The listener tunes a pocket radio by rolling this wheel with a thumb, through 180 degrees, and may push its rim with 20 N against the end stop. It sits on a 6 mm brass shaft with two flats 4 mm apart, 3.6 mm long, and an M2.5 thread in the tip; taking the tip as datum, the case opening runs from 2.6 mm in front to 4 mm behind, a circuit board lies 5.6 mm behind, and a fixed pointer ends 2.4 mm in front, covering radii of 6 to 11 mm. The rim must stand out past trim 11 mm from the axis yet stay inside guards at 14.3 mm, and the case leaves a radius of 13.2 mm free; 200,000 wheels are needed a year.

A radius of 13 mm puts the rim 2 mm past the trim and 1.3 mm inside the guards. The wheel is injection moulded in black ABS, with 72 grooves 0.4 mm deep for grip. They run along the axis, so the mould opens straight.

A 1.5 mm web rests on the shaft's tip, and a screw through its 2.7 mm hole clamps it there. The hub reaches back over the flats for 3.3 mm with 0.15 mm of play. At 20 N the torque is 260 N·mm, which the flats take at about 12 MPa mean, well under ABS's yield of about 40.

The back is hollow, leaving a rim 3.8 mm deep with 1.5 mm of wall under the grooves, so thickness stays even. The front is the dial: seven sunk ticks, 30 degrees apart, cover the travel and pass 0.9 mm behind the pointer. A raised index sits near the rim.

The part in FreeCAD (millimetres):

```python
"""Tuning wheel."""

import math

import FreeCAD as App
import Part
from FreeCAD import Vector

RIB_DRAFT = 0.6
RIB = 1.2
WHEEL_D = 26
WHEEL_T = 3.8
WHEEL_RIBS = 72
RIB_DEPTH = 0.4
INDEX_ANGLE, INDEX_L, INDEX_H = 208, 4, 0.5
WEB, HUB_T, HUB_PLAY = 1.5, 4.8, 0.15
TUNING_TRAVEL = (-90, 90)
TICK_STEP, TICK_R, TICK_L, TICK_W, TICK_DEPTH = 30, 9, 4, 0.6, 0.3
SHAFT_D, SHAFT_FLATS, SHAFT_THREAD = 6, 4, 2.5  # 6 mm control shaft with two flats and an M2.5 end


def flats(diameter, across, z, height):
    section = Part.makeCylinder(diameter / 2, height, Vector(0, 0, z))
    return section.common(
        Part.makeBox(across, 2 * diameter, height, Vector(-across / 2, -diameter, z))
    )


def rim(z, inset):
    """The ribbed outline at height z, moved inwards by inset."""
    radius = WHEEL_D / 2 - inset
    root = WHEEL_D / 2 - RIB_DEPTH - inset * math.sqrt(2)
    # The 90 degree notch meets the rim at (root + side, +-side)
    side = (math.sqrt(2 * radius**2 - root**2) - root) / 2
    half = math.degrees(math.atan2(side, root + side))
    pitch = 360 / WHEEL_RIBS

    def polar(r, angle):
        return Vector(r * math.cos(math.radians(angle)), r * math.sin(math.radians(angle)), z)

    outline = []
    for i in range(WHEEL_RIBS):
        angle = (i + 0.5) * pitch
        start = polar(radius, angle - half)
        notch = polar(root, angle)
        end = polar(radius, angle + half)
        outline += [
            Part.LineSegment(start, notch).toShape(),
            Part.LineSegment(notch, end).toShape(),
            Part.Arc(
                end, polar(radius, angle + pitch / 2), polar(radius, angle + pitch - half)
            ).toShape(),
        ]
    return Part.Wire(outline)


def wheel(travel):
    """A ribbed thumbwheel with its dial face on Z = 0."""
    inset = WHEEL_T * math.tan(math.radians(RIB_DRAFT))
    body = Part.makeLoft([rim(WHEEL_T, 0), rim(0, inset)], True)

    # Hollow back, hub with two flats, and screw hole
    back = Vector(0, 0, WEB)
    body = body.cut(Part.makeCylinder(WHEEL_D / 2 - RIB_DEPTH - WEB, WHEEL_T - WEB, back))
    hub = Part.makeCylinder(SHAFT_D / 2 + RIB, HUB_T - WEB, back).cut(
        flats(SHAFT_D + HUB_PLAY, SHAFT_FLATS + HUB_PLAY, WEB, HUB_T - WEB)
    )
    body = body.fuse(hub)
    body = body.cut(Part.makeCylinder(SHAFT_THREAD / 2 + 0.1, WEB))

    # Dial ticks
    tick = Part.makeBox(
        TICK_L, TICK_W, TICK_DEPTH, Vector(TICK_R - TICK_L / 2, -TICK_W / 2, 0)
    )
    ticks = [
        tick.rotated(Vector(0, 0, 0), Vector(0, 0, 1), angle)
        for angle in range(-travel[1], -travel[0] + 1, TICK_STEP)
    ]
    return body.cut(ticks)


# Raised index beside the rim
r = RIB / 2
s = (INDEX_L - RIB) / 2
slot = Part.Wire([
    Part.LineSegment(Vector(r, -s, 0), Vector(r, s, 0)).toShape(),
    Part.Arc(Vector(r, s, 0), Vector(0, s + r, 0), Vector(-r, s, 0)).toShape(),
    Part.LineSegment(Vector(-r, s, 0), Vector(-r, -s, 0)).toShape(),
    Part.Arc(Vector(-r, -s, 0), Vector(0, -s - r, 0), Vector(r, -s, 0)).toShape(),
])
index = (
    Part.Face(slot)
    .extrude(Vector(0, 0, -INDEX_H))
    .translated(Vector(WHEEL_D / 2 - WEB, 0, 0))
    .rotated(Vector(0, 0, 0), Vector(0, 0, 1), INDEX_ANGLE)
)

result = wheel(TUNING_TRAVEL).fuse(index)
Part.show(result)
```
